This part carries a robot's upper arm on the output of its shoulder reducer; we need 400 a year. Take the origin where the shoulder axis (y) meets the arm's axis (z).

The reducer's Ø114 output ends at y = -37 and has twelve M8 threads on Ø74, an 8 mm dowel at radius 49, and a fixed case that ends at y = -43. Screw heads on that case reach y = -55 out to radius 78. The arm is a tube with Ø93.8 ends, which starts at z = 80 and is to be bonded. At the back, a cap with a Ø89.8 spigot seats at y = 48 on four M4 on Ø100, and eleven leads enter through it and turn into the tube. The reducer is greased through an M10 plug on the shoulder axis, and the earth lead is tagged to the hub's floor with an M4 screw. A folded wrist sweeps past at y = 65, from z = 53 outward; with the forearm rolled 38° about its own axis, the rim of the wrist's cap comes to y = 53 at z = 90. The drive peaks at 1030 N·m, and its brake holds 1310. Coolant mist surrounds it all.

The leads have to turn a corner inside, so the hub is a hollow ball, Ø146, that flows into a Ø116 socket. A356 sand casting with one core gives that shape without tooling that 400 a year can't carry.

A 14 mm floor takes the twelve screws. At 20 kN each and a friction of 0.15, they hold 12 × 20 × 0.15 × 37 = 1330 N·m, just over the brake's 1310. A bare M8 head would press on the casting with about 290 MPa; a 15 mm washer brings that to 177. The Ø114 recess centres the hub, and the dowel enters a radial slot, so it only clocks.

The tube's socket is Ø94 and 36 mm deep with an 11 mm wall, 4 mm at the milled back and 4.5 mm in front over its first 8 mm, where the cut for the screw heads reaches it. A brake stop puts about 5 MPa of shear into the bond, and two 6 mm cross pins back it up. The neck is flattened at y = 55, which leaves the wrist 10 mm while the forearm isn't rolled, and is cut back to y = -51.5 near the reducer, 3.5 mm clear of the screw heads. With the forearm rolled 38°, the wrist's cap would run 2 mm into that flat, so from z = 68 outward it is milled down to y = 51, which clears the cap by 2 mm. The 4 mm of wall left there lies near the neutral axis when the drive or its brake bends the arm, and the bonded tube backs it.

CAD program (build123d, mm):

```python
"""Hub."""

import functools
import math
from dataclasses import dataclass
from build123d import *

J2_HEIGHT = 403
UPPER_OFFSET = 95
J2_LEAN = 30
DRAFT = 1.1
ALLOWANCE = 2.5
SLOPE = math.tan(math.radians(DRAFT))
FIT = 0.02
LEAD = 0.5
PITCH = {2.5: 0.45, 3: 0.5, 4: 0.7, 5: 0.8, 6: 1, 8: 1.25, 10: 1.5}
CLEARANCE = {2.5: 2.9, 2.9: 3.4, 3: 3.4, 4: 4.5, 5: 5.5, 6: 6.6, 8: 9}
COUNTERBORE = {2.5: 5, 2.9: 6.5, 3: 6.5, 4: 8, 5: 10, 6: 11, 8: 14}
DOWEL_FLOAT = 0.5  # each way along a dowel's slot, and beyond its end
MARK_WIDTH, MARK_DEPTH, MARK_LENGTH = 4, 1.5, 9  # zero marks: a pair of slots across each joint, lined up with a key
J2_AT = -2
J2_BODY_R = 67
J2_OUT_R = 57
HUB_R = 73
HUB_SOCKET = 116
SOCKET_R = 58
HUB_RELIEF_R, HUB_RELIEF = 88, -51.5
HUB_PASS, HUB_PASS_FROM = 51, 68  # a milled flat behind the socket, where the wrist's cap passes with the forearm rolled
HUB_FACE, HUB_PILOT, HUB_FLOOR, HUB_BACK, HUB_FLAT, HUB_MOUTH_R, HUB_TUBE_END = -40, 3, -23, 48, 55, 45, 80
HUB_CAP_R = 54.5
HUB_CAP_RIM = 4
HUB_EARTH_AT = (17, -8)
UPPER_SEAT_R = 47
PIN_ANGLE = 40
HUB_MARK_AT = 95
WORLD, ALONG_Y, FLIP = Location(), Rot(-90, 0, 0), Rot(180, 0, 0)
ON_SHOULDER = Pos(0, 0, J2_HEIGHT)
ON_HUB = ON_SHOULDER * Pos(0, UPPER_OFFSET, 0) * Rot(0, J2_LEAN, 0)
AT_J2 = ON_SHOULDER * Pos(0, J2_AT, 0) * ALONG_Y
J2_LENGTH = UPPER_OFFSET + HUB_FACE + HUB_PILOT - J2_AT
AT_HUB_CAP = ON_HUB * Pos(0, HUB_BACK, 0) * ALONG_Y


def polar(r, angles):
    return [(r * math.cos(math.radians(a)), r * math.sin(math.radians(a))) for a in angles]


def evenly(r, count, start=0):
    return polar(r, [start + 360 * k / count for k in range(count)])


def on(frame, z, spots, way=1):
    """Places on a face of a frame, looking up (1) or down (-1) its z."""
    return [frame * Pos(x, y, z) * (FLIP if way < 0 else WORLD) for x, y in spots]


def around(frame, r, z, angles):
    """Places on a cylinder that look outward; the angles count from +y, the back."""
    return [frame * Pos(0, 0, z) * Rot(0, 0, a) * Pos(0, r, 0) * ALONG_Y for a in angles]


def within(frame, places):
    return [frame.inverse() * place for place in places]


@dataclass(frozen=True)
class Screws:
    """A set of screws. places lie on the tapped face and look toward the heads; grip is what they clamp; through is the thickness of a wall that is tapped through;
    washer is the diameter and thickness of a captive, hardened washer; fine is a fine thread's pitch."""
    d: float
    length: float
    grip: float
    places: list
    standard: str = "ISO4762"
    through: float = 0
    washer: tuple = (0, 0)
    fine: float = 0

    @property
    def pitch(self):
        return self.fine or PITCH[self.d]

    @property
    def depth(self):
        return self.through or math.ceil(self.length - self.washer[1] - self.grip + 1.5 * self.pitch)

    @property
    def bore(self):
        return COUNTERBORE[self.d]

    def faces(self, frame=WORLD):
        return within(frame, self.places)

    def seats(self, frame=WORLD):
        return [place * Pos(0, 0, self.grip) for place in self.faces(frame)]

    def threads(self, frame):
        return [{"male": False, "d": self.d, "pitch": self.pitch, "from": place.position, "to": (place * Pos(0, 0, -self.depth)).position} for place in self.faces(frame)]


@dataclass(frozen=True)
class Dowel:
    """A pin that clocks a joint. Its middle lies in the joint's face, and its place's x points away from the joint's axis. A diamond pin has a head of d on a thinner shank."""
    d: float
    length: float
    place: Location
    shank: float = 0

    @property
    def depth(self):
        return self.length / 2 + 1

    @property
    def slot_depth(self):
        return self.length / 2 + DOWEL_FLOAT


J2_OUT_SCREWS = Screws(8, 30, HUB_FLOOR - HUB_FACE - HUB_PILOT, on(AT_J2, J2_LENGTH, evenly(37, 12, 15)), washer=(15, 1.6))
J2_PLUG = Screws(10, 10, 0, on(ON_HUB * ALONG_Y, HUB_FLOOR, [(0, 0)]), "ISO4026", J2_OUT_SCREWS.grip)
HUB_CAP_SCREWS = Screws(4, 10, HUB_CAP_RIM, on(AT_HUB_CAP, 0, evenly(50, 4, 45)), "ISO7380")
EARTH_D = 4
EARTH_TAG = 0.8
HUB_EARTH = Screws(EARTH_D, 8, EARTH_TAG, [ON_HUB * Pos(HUB_EARTH_AT[0], HUB_FLOOR, HUB_EARTH_AT[1]) * ALONG_Y])
HUB_PINS = around(ON_HUB, SOCKET_R, (HUB_SOCKET + HUB_TUBE_END) / 2, (-PIN_ANGLE, PIN_ANGLE))
PIN_D, UPPER_PIN = 6, 16
J2_DOWEL = Dowel(8, 20, *on(AT_J2, J2_LENGTH, [(49, 0)]))
DOWN = (Align.CENTER, Align.CENTER, Align.MAX)


def outline(points, plane=Plane.XY):
    """A closed sketch through (u, v), (u, v, corner radius) or (u, v, -chamfer)."""
    if sum(a[0] * b[1] - a[1] * b[0] for a, b in zip(points, points[1:] + points[:1])) < 0:
        points = points[::-1]
    with BuildSketch(plane) as sketch:
        Polygon(*[p[:2] for p in points], align=None)
        for p in points:
            if len(p) > 2:
                corner = sketch.vertices().sort_by_distance(p[:2])[0]
                fillet(corner, p[2]) if p[2] > 0 else chamfer(corner, -p[2])
    return sketch.sketch


def mirrored(half):
    """An outline's right half, with its left half."""
    return half + [(-p[0], *p[1:]) for p in half[::-1] if p[0]]


def about_z(points):
    """A half section (r, z), to revolve about Z."""
    return outline(points, Plane.XZ)


def about_y(points):
    """A half section (r, y), to revolve about Y."""
    return outline(points, Plane((0, 0, 0), x_dir=(0, 0, 1), z_dir=(-1, 0, 0)))


def at_y(y):
    """A plane across Y with the link's own x and z; it looks toward -Y."""
    return Plane.XZ.offset(-y)


def ridged(low, high, half=120):
    """A band in the YZ plane, low to high at the parting, that narrows to both sides by the draft."""
    return outline(mirrored([(0, low), (half, low + half * SLOPE), (half, high - half * SLOPE), (0, high)]), Plane.YZ)


def slot(plane, a, b, width):
    """A slot between the centres a and b."""
    with BuildSketch(plane) as sketch:
        SlotCenterPoint(((a[0] + b[0]) / 2, (a[1] + b[1]) / 2), b, width)
    return sketch.sketch


def holes(places, d, depth):
    """Plain holes in the piece being built, down each place's z."""
    with Locations(*places):
        Cylinder(d / 2, depth, align=DOWN, mode=Mode.SUBTRACT)


def tapped(screws, frame):
    holes(screws.faces(frame), screws.d, screws.depth)
    if not screws.through:
        holes(screws.faces(frame), screws.d - screws.pitch, screws.depth + 2 * screws.pitch)


def passed(screws, frame, sunk=0, grip=None):
    """The clearance holes of a set of screws; sunk: how deep the heads lie in counterbores."""
    holes(screws.seats(frame), CLEARANCE[screws.d], grip or screws.grip)
    if sunk:
        holes([seat * Pos(0, 0, sunk) for seat in screws.seats(frame)], screws.bore, sunk)


def dowel_slot(dowel, frame):
    """The plan of a radial slot in the piece over the joint's face: the pilot centres that piece, and the slot's flanks only clock it"""
    return slot(Plane(frame.inverse() * dowel.place), (-DOWEL_FLOAT, 0), (DOWEL_FLOAT, 0), dowel.d + FIT)


def cast_recess(r, y, way):
    """The section of a cast flat at y that is open toward way, out to r."""
    return about_y([(0, y), (r, y, 3), (r + 2, y + way * 40), (0, y + way * 40)])


@functools.cache
def hub_casting():
    with BuildPart() as part:
        with BuildSketch(Plane.XZ) as half:
            Circle(HUB_R)
            Rectangle(SOCKET_R, HUB_SOCKET + 6, align=Align.MIN)
            Rectangle(HUB_R + 1, 4 * HUB_SOCKET, align=(Align.MIN, Align.CENTER), mode=Mode.INTERSECT)
            fillet(half.vertices().sort_by_distance((SOCKET_R, 44))[0], 70)
        revolve()
        extrude(ridged(-2 * HUB_R, HUB_SOCKET + ALLOWANCE + 1), 100, both=True, mode=Mode.INTERSECT)
        split(bisect_by=at_y(HUB_FLAT), keep=Keep.TOP)  # the folded wrist passes here
        revolve(cast_recess(J2_BODY_R - 1, HUB_FACE - ALLOWANCE, -1), Axis.Y, mode=Mode.SUBTRACT)
        revolve(cast_recess(HUB_CAP_R - 1.5, HUB_BACK + ALLOWANCE, 1), Axis.Y, mode=Mode.SUBTRACT)
    return part.part


@functools.cache
def hub_core():
    floor, mouth, seat = HUB_FLOOR + ALLOWANCE, HUB_MOUTH_R - ALLOWANCE, UPPER_SEAT_R - ALLOWANCE
    with BuildPart() as part:
        revolve(about_y([(0, floor), (62, floor, 8), (67, 5, 40), (56, 33, 8), (mouth, 35, 4), (mouth, HUB_BACK + 3), (mouth - 1, 80), (0, 80)]), Axis.Y)
        revolve(about_z([(0, 30), (20, 30), (20, 50), (36, 66, 10), (36, HUB_TUBE_END + ALLOWANCE, 3), (seat, HUB_TUBE_END + ALLOWANCE, 3), (seat, HUB_SOCKET + 35), (0, HUB_SOCKET + 35)]))
    return part.part


def socket_section(r, floor, mouth):
    """The bore of a tube socket with its lead-in, and the facing of its end."""
    way = math.copysign(1, mouth - floor)
    return about_z([(0, floor), (r, floor), (r, mouth - way * LEAD), (r + LEAD, mouth), (r + 20, mouth), (r + 20, mouth + way * 10), (0, mouth + way * 10)])


def hub_mark():
    return slot(at_y(MARK_DEPTH - SOCKET_R), (0, HUB_RELIEF_R - MARK_WIDTH), (0, HUB_MARK_AT), MARK_WIDTH)


with BuildPart() as part:
    add(hub_casting())
    add(hub_core(), mode=Mode.SUBTRACT)
    revolve(about_y([(0, HUB_FACE + HUB_PILOT), (J2_OUT_R, HUB_FACE + HUB_PILOT), (J2_OUT_R, HUB_FACE + LEAD), (J2_OUT_R + LEAD, HUB_FACE), (J2_BODY_R + 2, HUB_FACE), (J2_BODY_R + 2, HUB_RELIEF), (HUB_RELIEF_R, HUB_RELIEF), (HUB_RELIEF_R, -80), (0, -80)]), Axis.Y, mode=Mode.SUBTRACT)
    revolve(about_y([(0, HUB_FLOOR), (HUB_MOUTH_R, HUB_FLOOR), (HUB_MOUTH_R, HUB_BACK - LEAD), (HUB_MOUTH_R + LEAD, HUB_BACK), (HUB_CAP_R + 1.5, HUB_BACK), (HUB_CAP_R + 1.5, 80), (0, 80)]), Axis.Y, mode=Mode.SUBTRACT)
    revolve(socket_section(UPPER_SEAT_R, HUB_TUBE_END, HUB_SOCKET), mode=Mode.SUBTRACT)
    with Locations((0, HUB_PASS, HUB_PASS_FROM)):
        Box(2 * SOCKET_R, SOCKET_R, SOCKET_R, align=(Align.CENTER, Align.MIN, Align.MIN), mode=Mode.SUBTRACT)
    passed(J2_OUT_SCREWS, ON_HUB)
    extrude(dowel_slot(J2_DOWEL, ON_HUB), J2_DOWEL.slot_depth, mode=Mode.SUBTRACT)
    extrude(hub_mark(), MARK_LENGTH, mode=Mode.SUBTRACT)
    for screws in (J2_PLUG, HUB_CAP_SCREWS, HUB_EARTH):
        tapped(screws, ON_HUB)
    holes(within(ON_HUB, HUB_PINS), PIN_D, UPPER_PIN)

result = part.part
```
